Needed: the piece above each sprung drive wheel of a delivery robot that takes the springs' thrust and steadies the heads of two guide rods. Two per robot, 2,400 a year, indoors.

Origin: top of the steel floor plate, midway between the rods; y runs from rod to rod.

- Rods at y ±52, 12 in diameter, with shoulders at z 113.5. Above these, 8.3 spigots end at z 117.5, closed by M6 screws and washers. The rods must not be bent by your part's inaccuracy.
- Springs of 24 outside diameter round the rods push up against z 114.
- A wheel carrier, 35 × 136, slides on the rods up to z 77.
- The tyre's side is at x 21.5.
- The floor plate has M5 threads at x ±8, y ±87.
- A board shelf lies on top at z 117, with M3 screws at y ±20.

Worst case, on a high sill: 412 N upwards, half at each rod, with 160 N along x at the rods' heads.

The rods must be steadied without being bent, so the frame stands on its own feet and only guides the spigots. Its underside is 0.5 mm above the rods' shoulders, and its top is 0.5 mm below the washers. Scatter of up to 0.5 mm in the bent height therefore never loads the rods. The 8.5 mm reamed holes leave 0.2 mm of play round the spigots.

A strip of 3 mm steel, laser cut, bent and powder coated, makes a bridge with two feet. It is 35 mm wide, which leaves 4 mm to the tyre. The legs' inner faces are at y ±72, 4 mm clear of the carrier.

On a high sill each rod position takes 206 N, 20 mm from the leg. That gives 4.1 Nm. Across the rod hole the section modulus is 26.5 × 3² / 6 = 40 mm³, so the stress is about 104 MPa against 235 MPa.

The 160 N bends the legs edgewise, at about 15 MPa. Two M5 screws hold each foot. The top is tapped M3 for the shelf.

The model, in build123d:

```python
"""Wheel frame."""

from build123d import *

SIDES = (1, -1)
UP = (0, 0, 1)
CLEAR = {3: 3.4, 4: 4.5, 5: 5.5, 6: 6.6}  # ISO 273 clearance holes


def corners(x, y, about=(0, 0)):
    return [(about[0] + i * x, about[1] + j * y) for i in SIDES for j in SIDES]


FRAME_T = 3
PLATE_T = 5
ROD_Y = 52
FRAME_H = 114
SPIGOT_D = 8.5
SPIGOT_R = 0.5
CARRIER = (35, 136, 53)
FRAME_LEG_Y, FRAME_FOOT_Y, FRAME_SCREW = 72, 95, (8, 87)
SHELF_SCREW_Y = 20


def facing(point, way):
    """A place at point whose z axis lies along way."""
    return Plane(origin=point, z_dir=way).location


def folded(plane, points, t):
    """The section of a bent strip: points trace one face, the metal lies to their left, inside radii are one thickness."""
    turns = [(Vector(b) - Vector(a)).cross(Vector(c) - Vector(b)).Z for a, b, c in zip(points, points[1:], points[2:])]
    lefts = [(Vector(b) - Vector(a)).normalized().rotate(Axis.Z, 90) * t for a, b in zip(points, points[1:])]
    others = [Vector(p) + (before + after) / (1 + before.dot(after) / t ** 2) for p, before, after in zip(points, [Vector(), *lefts], [*lefts, Vector()])]
    with BuildSketch(plane) as section:
        with BuildLine():
            Polyline(*points, *others[::-1], close=True)
        make_face()
        for point, other, turn in zip(points[1:], others[1:], turns):
            for corner, radius in zip((point, other), (2 * t, t) if turn > 0 else (t, 2 * t)):
                fillet(section.vertices().sort_by_distance(corner)[0], radius)
    return section.sketch


def circles(*groups):
    """Holes for a sketch, in groups of (diameter, points)."""
    with BuildSketch() as holes:
        for d, points in groups:
            with Locations(*points):
                Circle(d / 2)
    return holes.sketch


def rod_seat(point, way):
    """A reamed hole for a guide rod's spigot, with its lead-in."""
    r = SPIGOT_D / 2
    return facing(point, way) * turned([(0, 0), (r + SPIGOT_R, 0), (r, SPIGOT_R), (r, PLATE_T), (0, PLATE_T)])


def turned(outline):
    with BuildPart() as part:
        with BuildSketch(Plane.XZ):
            Polygon(*outline, align=None)
        revolve(axis=Axis.Z)
    return part.part


half = [(FRAME_LEG_Y, FRAME_H), (FRAME_LEG_Y, 0), (FRAME_FOOT_Y, 0)]
with BuildPart() as frame:
    extrude(folded(Plane.YZ, [(-y, z) for y, z in half[::-1]] + half, FRAME_T), CARRIER[0] / 2, both=True)
    extrude(circles((CLEAR[5], corners(*FRAME_SCREW)), (3, [(0, s * SHELF_SCREW_Y) for s in SIDES])), FRAME_H + FRAME_T, mode=Mode.SUBTRACT)
    add([rod_seat((0, s * ROD_Y, FRAME_H), UP) for s in SIDES], mode=Mode.SUBTRACT)

result = frame.part
```
